A panel-washing robot's electrics box needs a hinged cover that sheds spray and is lifted by hand, 200 a year. With x from the middle, y from the box's front and z from the glass, the box is 555 mm long and 396 wide, its rim at z 206 presses 2.5 mm into an 8 mm seal strip under the cover, and its end walls step back above z 176. The cover takes hinge nuts M4 at the front (x ±109.5/±134.5, z 191.5), catch nuts M3 at the rear (±129/±141, 201.5), a boom's foot with M5 screws (x ±44.5, y 24/60), two more M5 screws (±19, 42) and a beacon with M4 studs (±25, 470) and a lead (0, 470), while a plate and channel bonded beneath carry the boom's 67 N m.

The boom's moment goes into the plate and channel, so the cover itself only has to keep its shape, hold the seal and pass the load on to the hinges and catches in its skirts. If the hinges alone took it, 67 N m over the 244 mm between them would be 275 N on each, which presses on its two 5.4 mm nut holes with 17 MPa; 5052-H32 yields at about 190. Folded 1.5 mm 5052 keeps the shape and the seal and stays light to lift, but the load on the hinges leaves it little in hand. The plate begins 25 mm behind the front skirt there, and the hinge's pin lies 5.5 mm before it, so 275 N bends the top with 8.3 N m. Spread at 45 degrees from the nuts, that falls on some 120 mm of sheet and makes about 184 MPa. The catches and the seal take a share that isn't known, so a first cover must be tried with the boom loaded out to the side. If its top stays bent, it needs 2 mm sheet, with the underside left at its height, which brings the stress down to 104 MPa.

The top lies at z 213, which puts its underside 5.5 mm over the rim, the height of the squeezed seal. The cover is 402 mm wide and leaves 1.5 mm between each side skirt and the box. The end skirts reach down to z 180 and hang in front of the stepped walls.

Along both sides the skirt flares out by 7 mm at 45 degrees. That stiffens the long edge and gives fingers a hold, so its corners are rounded to 2 mm and the rim is broken before powder coating. Small reliefs stay open at the corners where two bends meet.

The model, in FreeCAD:

```python
"""Lid."""

import math

import FreeCAD as App
import Part
from FreeCAD import Vector

X, Y, Z = Vector(1, 0, 0), Vector(0, 1, 0), Vector(0, 0, 1)
SIDES = (1, -1)  # left, right
CLEAR = {3: 3.4, 4: 4.5, 5: 5.5, 6: 6.6, 8: 9}  # ISO 273, medium
CLINCH_HOLE = {3: 4.2, 4: 5.4}
HULL_L = 555
LID_T, LID_W, LID_Z, SKIRT_Z, LIP = 1.5, 402, 213, 180, 7
LIP_R = 2  # on the lips' corners
HINGE_X = 122
HINGE_Z = 179
HINGE_PITCH = 25
HINGE_SCREW_X = [s * HINGE_X + k * HINGE_PITCH / 2 for s in SIDES for k in SIDES]
LATCH_X, HOOK_Z = 135, 188
LATCH_PITCH = 12
KEEPER_HOLE = 13.5
KEEPER_SCREWS = [(s * LATCH_X + k * LATCH_PITCH / 2, HOOK_Z + KEEPER_HOLE) for s in SIDES for k in SIDES]
BEACON_Y = 470
BEACON_PITCH = 50
BEACON_HOLE = 10
SWIVEL_Y = 42
FOOT_SCREWS = [(a * 44.5, SWIVEL_Y + b * 18) for a in SIDES for b in SIDES]
BACKING_SCREWS = [(s * 19, SWIVEL_Y) for s in SIDES]  # under the foot


def rounded(corners, radii):
    """Face within the corners, each rounded to its radius (0 leaves it sharp)."""
    bends = []
    for k, (p, r) in enumerate(zip(corners, radii)):
        if r:
            a = (corners[k - 1] - p).normalize()
            b = (corners[(k + 1) % len(corners)] - p).normalize()
            half = a.getAngle(b) / 2
            middle = p + (a + b).normalize() * (r / math.sin(half) - r)
            bends.append((p + a * (r / math.tan(half)), middle, p + b * (r / math.tan(half))))
        else:
            bends.append((p, p, p))
    edges = []
    for k, (start, middle, end) in enumerate(bends):
        edges.append(Part.LineSegment(bends[k - 1][2], start).toShape())
        if radii[k]:
            edges.append(Part.Arc(start, middle, end).toShape())
    return Part.Face(Part.Wire(edges))


def folded(points, t, r, normal):
    """Section of bent sheet: points run along one face, the metal lies towards normal x way; r is the inner radius."""
    ways = [(b - a).normalize() for a, b in zip(points, points[1:])]
    normals = [normal.cross(way) for way in ways]
    mitres = [normals[0], *((a + b) * (1 / (1 + a.dot(b))) for a, b in zip(normals, normals[1:])), normals[-1]]
    far = [p + m * t for p, m in zip(points, mitres)]
    inward = [a.cross(b).dot(normal) > 0 for a, b in zip(ways, ways[1:])]
    radii = [0, *(r + t if i else r for i in inward), 0]
    far_radii = [0, *(r if i else r + t for i in inward), 0]
    return rounded(points + far[::-1], radii + far_radii[::-1])


BEACON_HOLES = {CLEAR[4]: [(s * BEACON_PITCH / 2, BEACON_Y) for s in SIDES], BEACON_HOLE: [(0, BEACON_Y)]}

x, corner = LID_W / 2, 2 * LID_T + 0.3  # relief where two bends meet
sides = [(-x - LIP, SKIRT_Z - LIP + 4), (-x, SKIRT_Z + 4), (-x, LID_Z)]
sides += [(-a, b) for a, b in sides[::-1]]
lid = folded([Vector(a, corner, b) for a, b in sides], LID_T, LID_T, Y).extrude(Y * (HULL_L - 2 * corner))
lip_corners = [e for e in lid.Edges if e.CenterOfMass.z < SKIRT_Z - LIP + 4 and e.Length < 2 * LID_T]
lid = lid.makeFillet(LIP_R, lip_corners)

ends = [(0, SKIRT_Z), (0, LID_Z), (HULL_L, LID_Z), (HULL_L, SKIRT_Z)]
parts = [folded([Vector(corner - x, a, b) for a, b in ends], LID_T, LID_T, X * -1).extrude(X * (2 * (x - corner)))]
for y in (0, HULL_L - LID_T):  # the end skirts cover the corners
    parts.append(Part.makeBox(LID_W, LID_T, LID_Z - SKIRT_Z - corner, Vector(-x, y, SKIRT_Z)))
lid = lid.multiFuse(parts).removeSplitter()

holes = []
for a in HINGE_SCREW_X:
    holes.append(Part.makeCylinder(CLINCH_HOLE[4] / 2, 2 * LID_T, Vector(a, -LID_T / 2, HINGE_Z + HINGE_PITCH / 2), Y))
for a, z in KEEPER_SCREWS:
    holes.append(Part.makeCylinder(CLINCH_HOLE[3] / 2, 2 * LID_T, Vector(a, HULL_L - 1.5 * LID_T, z), Y))
for d, places in {CLEAR[5]: FOOT_SCREWS + BACKING_SCREWS, **BEACON_HOLES}.items():
    for a, b in places:
        holes.append(Part.makeCylinder(d / 2, 2 * LID_T, Vector(a, b, LID_Z - 1.5 * LID_T), Z))

result = lid.cut(holes)
Part.show(result)
```
